Play in a small servo's gears makes a drone's camera picture shake, so a spring must press the camera nose-down over its whole 90° of tilt, with 1 to 3 N·mm. The servo is rated for 6 N·mm. The datum is the tilt axis. The spring goes round a 4.4 mm shoulder, in a gap 2.7 mm wide between the camera's side and a fixed wall. Its fixed end rests in a slot that begins 11 mm behind the axis, with its floor 1.5 mm above it. The other end pushes on a 2 mm peg on the camera, 5.5 mm below the axis when the camera is level. 200,000 a year are needed.

The torque should change little over 90°, so I want a soft spring with plenty of preload. A torsion spring round the shoulder has room for that.

I choose 0.3 mm stainless wire on a mean diameter of 5.1 mm, which clears the shoulder by 0.2 mm a side. With 5.9 turns it gives about 0.8 N·mm per radian. Wound up by half a turn with the camera level, it presses with 2.5 N·mm, and with about 1.3 N·mm when the camera looks straight down. That takes less than half of the servo's rating. The wire sees about 940 MPa, which hard-drawn spring wire bears.

These diameters and turns are those of the spring as fitted with the camera level, and the model shows it so. It must not be coiled to them: it would lie on its rests without any torque, and half a turn more would shrink it to 5.1 × 5.93 / 6.43 = 4.7 mm, which is 4.4 mm inside and grips the shoulder. It is coiled with half a turn less: 5.43 turns on a mean diameter of 5.1 × 5.93 / 5.43 = 5.57 mm, at 0.37 mm pitch.

At 0.34 mm pitch the coil is 2.3 mm long and fits the gap without rubbing its turns together. Two straight legs, 12.6 and 5.8 mm long, each reach almost 2 mm past their rests. Straight legs need no hooks to form, and it is coiled and bent in one step.

The model, in build123d:

```python
"""Tilt spring. Presses the camera nose down by 2.5 to 1.3 N mm, which takes up the play of the pins and of the servo's gears.

Drawn as fitted with the camera level, wound up by half a turn; it is coiled with half a turn less.
The tilt axis is z, which points from the fixed leg toward the camera; x points down and 22 degrees to the rear.
"""

import math
from build123d import *

TILT_AT = (65, 13.5)
CRANK = 5.5
BAY = (-10.4, 10.4, 54, 76.5)  # the camera's bay
BAY_SLOT_Z = 15
SPRING_WIRE = 0.3
SPRING_R = 2.55
SPRING_PITCH = 0.34
SPRING_COILS = 5
SPRING_LEGS = (12.6, 5.8)
SPRING_PEG = (2, 9.3)
SPRING_REST = Vector(BAY[2] - TILT_AT[0], BAY_SLOT_Z + SPRING_WIRE / 2 - TILT_AT[1])
SPRING_FROM = math.degrees(math.atan2(SPRING_REST.Y, SPRING_REST.X) + math.acos(SPRING_R / SPRING_REST.length))
SPRING_TO = 180 + math.degrees(math.asin((SPRING_R + SPRING_PEG[0] / 2 + SPRING_WIRE / 2) / CRANK))
SPRING_TURNS = SPRING_COILS + (SPRING_TO - SPRING_FROM) % 360 / 360


def spring_line():
    """The middle of the spring's wire: the fixed leg, the coil about z, and the camera's leg."""
    coil = Edge.make_helix(SPRING_PITCH, SPRING_PITCH * SPRING_TURNS, SPRING_R)
    return Wire([Edge.make_line(coil @ 0 - coil % 0 * SPRING_LEGS[0], coil @ 0), coil, Edge.make_line(coil @ 1, coil @ 1 + coil % 1 * SPRING_LEGS[1])])


line = spring_line()
with BuildPart() as spring:
    with BuildSketch(Plane(line @ 0, z_dir=line % 0)):
        Circle(SPRING_WIRE / 2)
    sweep(path=line)

result = spring.part
```
